An analyzer 572 mm wide needs a front skin that wraps both front corners (outside radius 54) and runs 161 back to a seam on each side; 500 a year. Heights are from the bench and positions from the mid-line, in mm: it stands on a rim at 28 and ends at 334, backed by ribs 3.3 behind its outer face; a door needs an opening from 46 to 273 high, from 100 right round the left corner to 86 behind the front; and a hand must reach a bay 90 wide, centred 185 right, at the same heights. The 1 kg door hangs on M4 studs at 107.5 and 124.5 right, 48 and 271 high, and stops against the skin's back when pushed with 20 N at its far edge; three 5 mm lamps sit at 170, 185 and 200 right, 295 high, and an M4 earth stud at 122 right, 308 high.

The door decides the material. Pushed past its stop, it levers on the skin with 20 N at about 400 mm, or 8 Nm. Aluminium is some 30 times as stiff as ABS of the same thickness, so the skin is 3 mm 6061, which also leaves 0.3 to the ribs.

It is cut flat, rolled round the two 54 mm corners and painted, so no large mould is needed. The opening for the bay is 80 wide, which hides the bay's edges and leaves a strip of 45 beside the door for the hinge studs. Both openings have 11 mm corners. Studs press into 4 mm holes, so no screw heads show. The lamp holes are 5.1.

The model, in CadQuery:

```python
"""Front panel."""

import cadquery as cq

CORNER_X, CORNER_Y = 155, 232
RIM_TOP = 28
PANEL_R, PANEL_T, PANEL_TOP = 54, 3, 334
SIDE, FRONT = CORNER_Y + PANEL_R, CORNER_X + PANEL_R
SEAM_X = 47.5
SEAM_GAP = 1
SEAM_R = 3
BAND_Z = 323
DOOR_Z0 = 46
DOOR_Z1 = 273
DOOR_R = 11
DOOR_MID = (DOOR_Z0 + DOOR_Z1) / 2
BOTTLE_DOOR_X, BOTTLE_DOOR_Y = 123, 100
STRIP_L = 194
PIVOT_SET = 16
BLOCK_L = 28
END_PLAY = 0.5
DOOR_STUD_X = (-8.5, 8.5)
LAMPS = [(y, 295) for y in (170, 185, 200)]
BAY_Y = 185
BAY_OPENING = (80, DOOR_Z0, DOOR_Z1)
FRONT_EARTH = (122, 308)

FRONT_SKIN = cq.Workplane("YZ", origin=(FRONT, 0, 0))
BLOCK_MID = (STRIP_L + END_PLAY + BLOCK_L) / 2
DOOR_STUDS = [(BOTTLE_DOOR_Y + PIVOT_SET + x, DOOR_MID + z) for z in (-BLOCK_MID, BLOCK_MID) for x in DOOR_STUD_X]


def box(x0, x1, y0, y1, z0, z1):
    return cq.Workplane("XY", origin=(x0, y0, z0)).box(x1 - x0, y1 - y0, z1 - z0, centered=False)


def slab(r, z0, z1):
    x, y = CORNER_X + r, CORNER_Y + r
    return box(-x, x, -y, y, z0, z1).edges("|Z").fillet(r)


def door_room():
    """The room of the bottle door, which wraps the front left corner."""
    side = box(BOTTLE_DOOR_X, 250, -330, 330, DOOR_Z0, DOOR_Z1).edges("|Y").fillet(DOOR_R)
    front = box(0, 260, -320, BOTTLE_DOOR_Y, DOOR_Z0, DOOR_Z1).edges("|X").fillet(DOOR_R)
    return side.intersect(front)


def skin():
    """The part of the side skin in front of the seam. Its corners at the seam are rounded."""
    edge = SEAM_X + SEAM_GAP / 2
    band = BAND_Z - 0.5
    bounds = (
        cq.Workplane("XZ")
        .moveTo(FRONT, RIM_TOP)
        .lineTo(edge + SEAM_R, RIM_TOP)
        .tangentArcPoint((edge, RIM_TOP + SEAM_R), relative=False)
        .lineTo(edge, band - SEAM_R)
        .tangentArcPoint((edge + SEAM_R, band), relative=False)
        .lineTo(edge + SEAM_R, PANEL_TOP)
        .lineTo(FRONT, PANEL_TOP)
        .close()
        .extrude(SIDE, both=True)
    )
    return (
        slab(PANEL_R, RIM_TOP, PANEL_TOP)
        .cut(slab(PANEL_R - PANEL_T, RIM_TOP, PANEL_TOP))
        .intersect(bounds)
    )


width, sill, top = BAY_OPENING  # sample port
port = (
    box(FRONT - PANEL_T, FRONT, BAY_Y - width / 2, BAY_Y + width / 2, sill, top)
    .edges("|X")
    .fillet(DOOR_R)
)

panel = skin().cut(door_room()).cut(port)
panel = panel.copyWorkplane(FRONT_SKIN).pushPoints(LAMPS).hole(5.1, 8)
panel = panel.copyWorkplane(FRONT_SKIN).pushPoints(DOOR_STUDS + [FRONT_EARTH]).hole(4, 8)

result = panel
```
